Welding wire leaves a robot's spool through a conduit fitting. The wire carries welding voltage, so the fitting is to be held on an insulating mount, clear of the steel bracket behind it.

What it has to fit:
- The bracket's flat face, with a 30 mm hole. Around its centre are three M5 threads, at (-40, 0), (10, 36) and (10, -36).
- The fitting: nylon, with a 4 mm bore for the wire, and an M16 thread 15 mm long below a 28 mm shoulder, held by a nut 8 thick and 24 across flats. It sits on the centre of the 30 mm hole, with its nut inside that hole.

The conduit drags sideways on the fitting as the arm moves, with up to 50 N about 50 mm above the face. The shop air holds metal dust. 300 are needed a year.

The nut's corners measure nearly 28 mm in a 30 mm hole, so the fitting has to be carried by something that spans the hole and holds it central. A flat disc of phenolic laminate does that and insulates as well.

It is 5 mm thick. With the 8 mm nut that uses 13 of the fitting's 15 mm of thread. The sideways drag is only 2.5 N m, spread over three screws about 40 mm from the centre, so the disc needs no ribs. The centre hole is 17 mm and the screw holes are 5.5.

The gap round the nut is only about 1 mm, so the fitting should be centred before the screws are tightened. Metal dust can bridge that gap, but the nut isn't live: the thread is about 13.5 mm across at its root and the bore 4, so nearly 5 mm of nylon parts the nut from the wire. The disc is 110 across, routed from sheet and drilled in a jig.

The part in build123d (millimetres):

```python
"""Guide disc."""

from collections import namedtuple
from build123d import *

UP = Rot(0, 0, 0)
CLEAR = {3: 3.4, 4: 4.5, 5: 5.5, 6: 6.6, 8: 9, 10: 11, 12: 13.5, 16: 18}
Holes = namedtuple("Holes", "frame points d depth pitch through reamed", defaults=(False,))  # the frame lies in the entry face; pitch 0: no thread


def drilled(frame, points, d, depth, through=True):
    return Holes(frame, tuple(points), d, depth, 0, through)


def level(frame, z):
    return frame * Pos(0, 0, z)


GUIDE_D, GUIDE_T, GUIDE_BORE, GUIDE_BOLTS = 110, 5, 16, [(-40, 0), (10, 36), (10, -36)]


def rod(d, start, end, frame=UP, mode=Mode.ADD):
    with Locations(level(frame, (start + end) / 2)):
        Cylinder(d / 2, abs(end - start), mode=mode)


def bores(points, d, start, end, frame=UP, mode=Mode.SUBTRACT):
    with Locations(*[frame * Pos(x, y, (start + end) / 2) for x, y in points]):
        Cylinder(d / 2, abs(end - start), mode=mode)


GUIDE_HOLES = drilled(level(UP, GUIDE_T), GUIDE_BOLTS, CLEAR[5], GUIDE_T), drilled(level(UP, GUIDE_T), [(0, 0)], GUIDE_BORE + 1, GUIDE_T)
d = GUIDE_D
thickness = GUIDE_T
holes = [(holes.points, holes.d) for holes in GUIDE_HOLES]

with BuildPart() as sheet:
    rod(d, 0, thickness)
    for places, size in holes:
        bores(places, size, 0, thickness)

result = sheet.part
```
